Inside a sealed breaker pole a shaft turns 90 degrees and must push and pull a link. Design the lever between them. The datum is the shaft's axis.

- Shaft: hexagon, 18.95 mm across flats, one corner pointing at the link's pin. The lever fills 12 mm between a shoulder and a clip.
- Link pin: 7.95 mm, parallel to the shaft, at radius 40. The link, 8 mm thick, runs on the pin's free end, 0.2 mm beside the lever.
- Stop: a standard 10 mm dowel, held by the lever at radius 27 opposite the link pin. It stands 8 mm out on the side away from the link and meets the frame at both ends of the swing.
- Torque up to 80 N·m: 5,800 N at the link pin if the link jams near dead centre, and 2,960 N at the dowel.
- Nothing may sweep beyond radius 52.
- 3,000 a year.

Shock torque and 3,000 a year favour a forging in 42CrMo4. It parts at mid-thickness, with 6 degrees of draft to both sides and 1 mm of stock on each face. The faces are milled to 12 mm, because the link runs close beside one of them.

The hub has an 18 mm radius, which leaves about 6 mm over the hexagon's corners. Both ends have a 10 mm radius, so the sweep is 50 mm. The link's eye keeps over 5 mm round its 8 mm hole, and 5,800 N presses there with 5,800 / (8 × 12) = 60 MPa on average. The pin overhangs, though: the load acts 6 + 0.2 + 4 = 10.2 mm from the lever's mid-thickness and tilts the pin in its hole. That adds 6 × 5,800 × 10.2 / (8 × 12²) = 308 MPa at the face beside the link, about 370 MPa in all. The forging is therefore quenched and tempered, to yield above 650 MPa.

The hexagon goes right through, so it can be broached. The dowel's hole is 9.97 mm, for a press fit. Straight flanks join hub and ends, which keeps the die simple.

The part in OpenSCAD (millimetres):

```openscad
// Crank.

$fn = 96;

CRANK_R = 40;
CRANK_T = 12;
CRANK_AF = 19;
CRANK_HUB_R = 18;
CRANK_EYE_R = 10;
FORGE_DRAFT = 6;
FORGE_STOCK = 1;
STOP_R = 27;
STOP_HOLE = 9.97;
PIN_D = 8;

FORGE_FILLET = 2;
eps = 0.01;


module hexagon(across_flats, height, z = 0) {
    translate([0, 0, z])
        linear_extrude(height)
            circle(r = across_flats / 2 / cos(30), $fn = 6);
}

// Round boss, widest at the parting plane, with drafted sides and filleted rims
module forged_boss(r) {
    h = CRANK_T / 2 + FORGE_STOCK;
    steps = 14;
    fillet_z = h - FORGE_FILLET;
    fillet_x = r - fillet_z * tan(FORGE_DRAFT) - FORGE_FILLET / cos(FORGE_DRAFT);
    rim = [for (i = [0 : steps])
        let (a = FORGE_DRAFT + i * (90 - FORGE_DRAFT) / steps)
        [fillet_x + FORGE_FILLET * cos(a), fillet_z + FORGE_FILLET * sin(a)]];

    rotate_extrude()
        polygon(concat(
            [[0, -h]],
            [for (i = [steps : -1 : 0]) [rim[i][0], -rim[i][1]]],
            [[r, 0]],
            rim,
            [[0, h]]
        ));
}

module crank_forging() {
    hull() {
        forged_boss(CRANK_HUB_R);
        translate([CRANK_R, 0, 0]) forged_boss(CRANK_EYE_R);
        translate([-STOP_R, 0, 0]) forged_boss(CRANK_EYE_R);
    }
}


difference() {
    intersection() {
        crank_forging();
        cylinder(r = 2 * CRANK_R, h = CRANK_T, center = true);
    }
    hexagon(CRANK_AF, CRANK_T + 2 * eps, -CRANK_T / 2 - eps);
    translate([CRANK_R, 0, 0])
        cylinder(d = PIN_D, h = CRANK_T + 2 * eps, center = true);
    translate([-STOP_R, 0, 0])
        cylinder(d = STOP_HOLE, h = CRANK_T + 2 * eps, center = true);
}
```
